We need one piece at a quadcopter's tail for the battery plug and three antennas. 1,200 a year, 60 °C in parked cars.

Datum: midway between the rear standoffs, on the bottom plate, y rearward, mm. The standoffs are 5.5 across, 25 tall, at x = ±10. The 2.5 thick deck lies on them, with horns reaching 6.7 behind. A 130 long pack ends 20 ahead, so its plug should go in from above: XT60 panel type, body 15.6 x 8.2, screws 20.5 apart. The video antenna is SMA, 155 long, and should lean back, away from the pack. Two control antennas, each a 148 dipole on a 4.2 bar with a 13 x 11.8 x 8.5 block, go at right angles. Their cables run inside. Rotor blades sweep 89 round (±111.5, 11.5) at z = 24 to 32; no antenna may drop into them.

Metal would disturb the antennas, so this is plastic. PETG softens near 80 °C, which leaves room above 60. Hooks, a hollow and a leaning socket would need slides in a mould, so it is printed, standing on its sleeves. Its main faces lean 30° and 38° from upright and need no support.

Two 25 mm sleeves, bored 5.75 mm, push on to the standoffs. The deck's horns lie over them and trap the tower, so it needs no screws of its own. The plug faces up in a table level with the deck.

Behind it two 3 mm walls, 23 mm apart outside, form a hollow mast for the cables, with crossed braces at the back. The 4 mm cap leans 27° and has a 6.6 mm hole, with a hexagonal pocket that stops the socket turning.

One control antenna lies across the tail, the other up the left wall. The tail hooks open upward and the side ones down to the rear, not toward the propeller. A tie holds each block: the side one's passes through a slot in the wall, the tail one's goes round the whole web that the block sits on.

The part in build123d (millimetres):

```python
"""Tower."""

import math
from build123d import *

ARM_Z = 9
PLATE_T = 2.5
BAY_H = 25
TOP_Z = ARM_Z + BAY_H
DECK_Z = TOP_Z + PLATE_T
TAIL_POST = (10, 85)
WAIST = [(12.7, -27, 3), (12.7, 27, 3), (15.7, 32, 3), (15.7, 38, 3), (11, 44.5, 4)]
TOP = [(0, -70.3, 0), (8.5, -70.3, 7), (9.3, -78.5, 1), (13.5, -78.5, 3), (20.7, -70.5, 6), (19, -63.5, 5), (14.8, -59.5, 3), (15, -43, 4), (16.2, -40, 3), (16.2, -32, 3),
       *WAIST, (10.7, 68, 5), (14.3, 77, 3), (14.3, 87, 4), (7.7, 92.3, 0.8), (5.5, 84, 2), (0, 82.5, 4)]
POST_D = 5.5
TIE_W = 2.5
TIE_T = 0.9
TOWER_W, TOWER_WALL, TOWER_CAP, TOWER_ROUND, TOWER_EDGE = 23, 3, 4, 5, 1.2
FRONT_LEAN, BACK_LEAN, MAST_LEAN = 30, 38, 27
FRONT_FOOT, BACK_FOOT, MAST_AT = (20.5, 27.5), (16, 0), (50.5, 58)
SLEEVE_D, DECK_T, DECK_BACK, SILL_T, HORN_PLAY = 10, 5.5, 23, 2, 0.3
SLEEVE_BORE = POST_D + 0.25  # as printed, a push fit on the standoffs
TRIANGLES = [((41, 45), 4.2), ((33.3, 34.5), 3.2), ((26.3, 24), 2.8)]  # the side antenna's seat covers the upper two in the left wall
LEAD_WINDOW = [(6.5, 7, 1.5), (15.5, 7, 1.5), (19, 13, 1.5), (6.5, 13, 1.5)]
BRACE_AT, BRACE_L, BRACE_T = 33, 24, 3
SMA_HOLE = 6.6
SMA_AF = 8
SMA_SEAT = 2.2
SMA_HEX_T = 2
XT60_Y = 11.7
XT60_W = 15.6
XT60_T = 8.2
XT60_H = 11.7
XT60_SCREWS = 20.5
XT60_EAR = 6.4
XT60_FLANGE = 3.5
XT60_COVER_H = 5.4
XT60_PLAY = 0.2
PILOT_D = 1.8
PILOT_L = 9.3
DIPOLE_BAR = 4.2
DIPOLE_STEM = 4.6
DIPOLE_BLOCK = (13, 11.8, 8.5)
BLOCK_SEAT = 3.2
HOOK_L, HOOK_W, HOOK_PLAY, BLOCK_TIE_X = 6, 7, 0.1, 4.5  # these are open hooks, and a tie holds the block
SIDE_AERIAL_AT, TAIL_AERIAL_Y = 48.5, 26.5  # up the tower's back, and behind the standoffs
UP = (Align.CENTER, Align.CENTER, Align.MIN)
DOWN = (Align.CENTER, Align.CENTER, Align.MAX)
CUT = Mode.SUBTRACT


def rounded(corners, grow=0.0):
    """A face through corners (x, y, radius), its edges moved outward by grow."""
    points = [Vector(x, y) for x, y, _ in corners]
    sense = math.copysign(1, sum(a.cross(b).Z for a, b in zip(points, points[1:] + points[:1])))
    bends = []
    for k, (p, (_, _, r)) in enumerate(zip(points, corners)):
        a, b = (p - points[k - 1]).normalized(), (points[(k + 1) % len(points)] - p).normalized()
        turn = math.atan2(a.cross(b).Z, a.dot(b))
        if abs(turn) < 1e-6:
            continue
        right = Vector((a + b).Y, -(a + b).X).normalized()
        p += right * (sense * grow / math.cos(turn / 2))
        r = r and max(r + grow * sense * math.copysign(1, turn), 0.3)
        back, inset = r * abs(math.tan(turn / 2)), math.copysign(r / math.cos(turn / 2) - r, turn)
        bends.append((p - a * back, p - right * inset, p + b * back))
    edges = []
    for bend, following in zip(bends, bends[1:] + bends[:1]):
        if (bend[0] - bend[2]).length > 1e-6:
            edges.append(Edge.make_three_point_arc(*bend))
        edges.append(Edge.make_line(bend[2], following[0]))
    face = Face(Wire(edges))
    return face if face.normal_at().Z > 0 else -face


def flipped(corners, sx=-1, sy=1):
    return [(sx * x, sy * y, r) for x, y, r in corners]


def about_y(half):
    return half + flipped([c for c in half[::-1] if c[0]])


def about_x(half):
    return half + flipped([c for c in half[::-1] if c[1]], 1, -1)


def pair(at):
    return [(-at[0], at[1]), at]


def lean(start, angle, length):
    """The point (y, z) at length from start, on a line that leans back by angle."""
    return start[0] + length * math.sin(math.radians(angle)), start[1] + length * math.cos(math.radians(angle))


MAST = Location((0, *MAST_AT), (-MAST_LEAN, 0, 0))
SIDE_AERIAL = (TOWER_W / 2 + BLOCK_SEAT, *lean(lean(BACK_FOOT, BACK_LEAN, SIDE_AERIAL_AT), BACK_LEAN - 90, DIPOLE_BLOCK[2] / 2))
SIDE_SEAT = Location(Plane(SIDE_AERIAL, x_dir=(0, *lean((0, 0), BACK_LEAN, 1)), z_dir=(0, *lean((0, 0), BACK_LEAN + 90, 1))))
TAIL_SEAT = Pos(0, TAIL_AERIAL_Y, HOOK_W / 2)


def aerial_hooks(reach):
    """Two hooks for a control antenna's bar, which lies along X. They stand on a wall at -reach in Y and open toward +Z, so the side antenna can't fall toward its propeller."""
    half, seat = HOOK_W / 2, DIPOLE_BAR + HOOK_PLAY
    with BuildPart() as hooks:
        with BuildSketch(Plane.YZ.offset(DIPOLE_BLOCK[0] / 2 + 2 * HOOK_PLAY)):
            add(rounded([(-reach, -half, 0), (half, -half, half), (half, half, 1.2), (-reach, half, 0)]))
            with Locations((0, half)):
                SlotCenterToCenter(HOOK_W, seat, rotation=90, mode=CUT)
        extrude(amount=HOOK_L)
        mirror(about=Plane.YZ)
    return hooks.part


def aerial_notches():
    """In the wall that an antenna's block sits on: a notch for the stem, and a slot for the tie. At the tail the slot falls below the web, and the tie passes under it."""
    with BuildPart() as notches:
        with BuildSketch(Plane.XZ.offset(BLOCK_SEAT)):
            with Locations((0, HOOK_W / 2)):
                SlotCenterToCenter(HOOK_W, DIPOLE_STEM + HOOK_PLAY, rotation=90)
            with Locations((BLOCK_TIE_X, -DIPOLE_BLOCK[2] / 2)):
                Rectangle(TIE_W + 0.6, TIE_T + 0.5, align=(Align.CENTER, Align.MAX))
        extrude(amount=2 * TOWER_WALL)
    return notches.part


def xt60_outline(grow):
    """The XT60's keyed section: two corners at one end are cut off."""
    w, t = XT60_W / 2, XT60_T / 2
    return rounded(about_x([(w, t, 0.6), (-w + 2.7, t, 0.6), (-w, t - 2.7, 0.6)]), grow)


def tower_mast():
    """The solid that the two walls and their arch are hollowed from."""
    with BuildPart() as mast:
        with BuildSketch(Plane.YZ):
            Polygon((0, 0), BACK_FOOT, lean(BACK_FOOT, BACK_LEAN, 90), lean(FRONT_FOOT, FRONT_LEAN, 60), FRONT_FOOT, (0, DECK_Z - ARM_Z), align=None)
        extrude(amount=TOWER_W / 2, both=True)
        with BuildSketch(Plane(MAST * Rot(90, 0, 0))):  # the arch, seen from the front
            RectangleRounded(TOWER_W, 120, TOWER_ROUND, align=(Align.CENTER, Align.MAX))
        extrude(amount=60, both=True, mode=Mode.INTERSECT)
        slopes = faces().filter_by(lambda face: abs(face.normal_at().Y) > 0.7 and abs(face.normal_at().Z) > 0.4)
        fillet([edge for face in slopes for edge in face.edges().sort_by(Axis.Z)[1:]], TOWER_EDGE)
    return mast.part


def tower_deck():
    """A rounded table round the plug, which flows down into the walls."""
    wide, top = TAIL_POST[0] + SLEEVE_D / 2, DECK_Z - ARM_Z
    with BuildPart() as deck:
        with BuildSketch():
            add(rounded(about_y([(0, 0, 0), (wide, 0, 0), (wide, DECK_BACK, 8), (0, DECK_BACK, 0)])))
        extrude(amount=top)
        fillet([edge for edge in faces().sort_by(Axis.Z)[-1].edges() if edge.center().Y > 1], TOWER_EDGE)
        with BuildSketch(Plane.XZ):
            add(rounded(about_y([(TOWER_W / 2 - 0.5, top - 14, 0), (wide + 0.5, top - 3.5, 8), (wide + 0.5, top + 1, 0)])))
        extrude(amount=2 * DECK_BACK, both=True, mode=Mode.INTERSECT)
    return deck.part


inner, deck_top = TOWER_W / 2 - TOWER_WALL, DECK_Z - ARM_Z
tail_x, wide = TAIL_POST[0], TAIL_POST[0] + SLEEVE_D / 2
with BuildPart() as tower:
    add([tower_deck(), tower_mast()])
    with Locations(*pair((tail_x, 0))):
        Cylinder(SLEEVE_D / 2, BAY_H, align=UP)
    with BuildPart(mode=CUT):  # the hollow, which the deck and the sill cross
        with BuildSketch(Plane(MAST * Pos(0, 0, -TOWER_CAP) * Rot(90, 0, 0))):
            RectangleRounded(2 * inner, 120, TOWER_ROUND - TOWER_WALL, align=(Align.CENTER, Align.MAX))
        extrude(amount=60, both=True)
        with Locations((0, 0, deck_top - DECK_T)):
            Box(TOWER_W, 2 * DECK_BACK, DECK_T + 0.1, align=UP, mode=CUT)
        with Locations((0, XT60_Y, deck_top)):  # bosses for the plug's screws
            Box(TOWER_W, XT60_EAR, PILOT_L + 1, align=DOWN, mode=CUT)
        Box(TOWER_W, 2 * XT60_Y, SILL_T, align=UP, mode=CUT)
        with Locations(*pair((tail_x, 0))):
            Cylinder(SLEEVE_D / 2, deck_top, align=UP, mode=CUT)
    with Locations((0, 2, 0)):  # open to the rear bay
        Box(2 * tail_x - SLEEVE_D, SLEEVE_D, deck_top, align=(Align.CENTER, Align.MAX, Align.MIN), mode=CUT)
        with Locations((0, 0, BAY_H)):
            Box(2 * wide, SLEEVE_D, PLATE_T, align=(Align.CENTER, Align.MAX, Align.MIN), mode=CUT)
    with Locations((0, 0, SILL_T)):  # only a lip is left ahead of the plug, so that it goes in with its leads on
        Box(2 * tail_x - SLEEVE_D, XT60_Y, deck_top - 2 * SILL_T, align=(Align.CENTER, Align.MIN, Align.MIN), mode=CUT)
    extrude(Pos(0, -TAIL_POST[1], BAY_H) * rounded(about_y(TOP), HORN_PLAY), PLATE_T, mode=CUT)  # the top plate's horns
    with BuildSketch(Plane((0, *lean(BACK_FOOT, BACK_LEAN, BRACE_AT)), x_dir=(1, 0, 0), z_dir=(0, *lean((0, 0), BACK_LEAN - 90, 1)))):
        for way in (-1, 1):
            Rectangle(BRACE_T, 2 * BRACE_L, rotation=way * math.degrees(math.atan2(2 * inner, BRACE_L)))
        Rectangle(2 * inner + 1, 2 * BRACE_L, mode=Mode.INTERSECT)
    extrude(amount=BRACE_T)
    for way, windows in ((-1, TRIANGLES), (1, TRIANGLES[2:])):
        with BuildSketch(Plane.YZ):
            for at, size in windows:
                with Locations(at):
                    RegularPolygon(size, 3, rotation=30)
            fillet(vertices(), 0.5)
            add(rounded(LEAD_WINDOW))
        extrude(amount=way * wide, mode=CUT)
    with Locations(TAIL_SEAT * Pos(0, -BLOCK_SEAT, -HOOK_W / 2)):  # the web that the tail antenna's block sits on
        Box(2 * inner, TOWER_WALL, (HOOK_W + DIPOLE_BLOCK[2]) / 2, align=(Align.CENTER, Align.MAX, Align.MIN))
    for seat, reach in ((SIDE_SEAT, BLOCK_SEAT + 1), (TAIL_SEAT, TAIL_AERIAL_Y - BACK_FOOT[0])):
        add(aerial_hooks(reach).moved(seat))
        add(aerial_notches().moved(seat), mode=CUT)
    with Locations(MAST):
        Cylinder(SMA_HOLE / 2, TOWER_CAP, align=DOWN, mode=CUT)
    with BuildSketch(Plane(MAST * Pos(0, 0, -SMA_SEAT))):
        RegularPolygon(SMA_AF / 2 + HOOK_PLAY, 6, major_radius=False)
    extrude(amount=-SMA_HEX_T, mode=CUT)
    with Locations(*pair((tail_x, 0))):
        Cylinder(SLEEVE_BORE / 2, BAY_H, align=UP, mode=CUT)
    extrude(Pos(0, XT60_Y, deck_top) * xt60_outline(XT60_PLAY), -XT60_H - XT60_COVER_H, mode=CUT)
    with BuildSketch(Plane((0, XT60_Y, deck_top))):
        SlotCenterToCenter(XT60_SCREWS, XT60_EAR + 2 * XT60_PLAY)
    extrude(amount=-XT60_FLANGE, mode=CUT)
    with Locations(*[(x, y, deck_top) for x, y in pair((XT60_SCREWS / 2, XT60_Y))]):
        Cylinder(PILOT_D / 2, PILOT_L, align=DOWN, mode=CUT)  # pilots for the plug's screws

result = tower.part
```
